- Upper pivot of a forklift attachment's swinging boom: a fixed upright pin on which the boom's bronze bush turns. It must lift out upward to free the boom.
- Datum: top face of a 12 mm steel ring, hole 80.4 mm, which is screwed to the frame and holds the pin.
- Below the ring: a 20 mm frame plate with an 80 mm reamed hole, underside at −32 mm.
- The boom's bush: bore 80 mm, from −34 to −84 mm. Below it the bore is wider.
- Side load: 33 kN, toward the boom, which swings 90° each way from straight ahead.
- Grease comes from above through a standard M8 × 1 nipple.
- 30 a year.

The bush fixes the 80 mm diameter, at which 33 kN bends the pin to only about 18 MPa. Plain S355 is enough, and it welds well to the ring. The piece is turned from bar.

Two fits share the shank. It is 79.95 mm where it passes the frame plate, to locate, and 79.85 mm in the bush, to run with grease. It ends 88 mm down, 4 mm past the bush, and that last stretch tapers so that the pin finds the bush from above. A 114 mm head, 11 thick, rests on the ring.

The grease bore runs down the middle from the nipple's thread to −59 mm, the middle of the bush. A Ø10 cross hole opens there, wide enough to deburr, at a right angle to the load when the boom points ahead.

The part in build123d (millimetres):

```python
"""Trunnion."""

import math
from collections import namedtuple
from build123d import *

PLAY = 0.05
COARSE = {6: 1, 8: 1.25, 10: 1.5, 12: 1.75, 16: 2, 20: 2.5, 24: 3}
NIPPLE = 8
Bore = namedtuple("Bore", "kind at along d depth pitch thread sink", defaults=(0, 0, 0))
DOWN = (0, 0, -1)
NY = (0, -1, 0)


def drilled(at, d, depth, along=DOWN, sink=0):
    return Bore("drill", at, along, d, depth, sink=sink)


def tapped(at, d, thread, along=DOWN, pitch=0, depth=0):
    """A thread of that length, in a hole three pitches deeper unless its depth is given."""
    pitch = pitch or COARSE[d]
    return Bore("tap", at, along, d, depth or thread + 3 * pitch, pitch, thread)


UPPER_T = 20
COLUMN_D = 114
TRUNNION_D = 80
TRUNNION_PLAY = 0.15
CAP_T = 12
CAP_HEAD = 11
TRUNNION_LENGTH, GREASE_Z, GREASE_OUTLET = 88, -59, 10
TRUNNION_PROFILE = [(TRUNNION_D - 6, -TRUNNION_LENGTH), (TRUNNION_D - TRUNNION_PLAY, 4 - TRUNNION_LENGTH), (TRUNNION_D - TRUNNION_PLAY, -CAP_T - UPPER_T - 1),
    (TRUNNION_D - PLAY, -CAP_T - UPPER_T), (TRUNNION_D - PLAY, 0), (COLUMN_D, 0), (COLUMN_D, CAP_HEAD - 2), (COLUMN_D - 4, CAP_HEAD), (28, CAP_HEAD), (28, CAP_HEAD + 4),
    (26, CAP_HEAD + 5)]
TRUNNION_HOLES = [tapped((0, 0, CAP_HEAD + 5), NIPPLE, 10, pitch=1, depth=CAP_HEAD + 5 - GREASE_Z),
    drilled((0, TRUNNION_D / 2, GREASE_Z), GREASE_OUTLET, (TRUNNION_D + GREASE_OUTLET) / 2, NY)]


def outline(corners):
    """A face through corners (x, y), or (x, y, radius) where they are rounded."""
    points, runs = [Vector(c[0], c[1]) for c in corners], []
    for k, corner in enumerate(corners):
        p = points[k]
        if len(corner) < 3:
            runs.append((p,))
            continue
        back, on = (points[k - 1] - p).normalized(), (points[(k + 1) % len(points)] - p).normalized()
        half = math.acos(back.dot(on)) / 2
        leg, crown = corner[2] / math.tan(half), corner[2] / math.sin(half) - corner[2]
        runs.append((p + back * leg, p + (back + on).normalized() * crown, p + on * leg))
    edges = []
    for run, following in zip(runs, runs[1:] + runs[:1]):
        if len(run) == 3:
            edges.append(Edge.make_three_point_arc(*run))
        if (following[0] - run[-1]).length > 1e-6:
            edges.append(Edge.make_line(run[-1], following[0]))
    face = Face(Wire(edges))
    return face if face.normal_at().Z > 0 else -face


def half_section(outer, inner=()):
    """The section of a round piece beside the Z axis, from diameters and heights that both run upward."""
    inner = list(inner) or [(0, outer[-1][1])]
    if inner[0][0] == 0:
        inner = [(0, outer[0][1]), *inner]
    elif inner[-1][0] == 0:
        inner = [*inner, (0, outer[-1][1])]
    return Plane.XZ * outline([(d / 2, z) for d, z in [*outer, *reversed(inner)]])


def cut_grooves(grooves, open_to=200):
    """Grooves (root diameter, from z, to z), open to the outside, or to a smaller diameter if they lie in a bore."""
    for d, start, end in grooves:
        revolve(Plane.XZ * outline([(d / 2, start), (open_to / 2, start), (open_to / 2, end), (d / 2, end)]), Axis.Z, mode=Mode.SUBTRACT)


def cut_holes(holes):
    for h in holes:
        core = h.d - h.pitch
        wall = [(h.sink / 2, 0), (h.d / 2, (h.sink - h.d) / 2)] if h.sink else [(h.d / 2, 0)]
        if h.kind == "tap":
            wall += [(h.d / 2, h.thread), (core / 2, h.thread)]
        tip = h.depth + (0 if h.kind == "flat" else core / 2 / math.tan(math.radians(59)))
        section = Plane(origin=h.at, z_dir=h.along) * (Plane.XZ * outline([(0, 0), *wall, (core / 2, h.depth), (0, tip)]))
        revolve(section, Axis(h.at, h.along), mode=Mode.SUBTRACT)


outer = TRUNNION_PROFILE
inner = ()
grooves = ()
holes = TRUNNION_HOLES
inner_grooves = ()

with BuildPart() as piece:
    revolve(half_section(outer, inner), Axis.Z)
    cut_grooves(grooves)
    cut_grooves(inner_grooves, open_to=2)
    cut_holes(holes)

result = piece.part
```
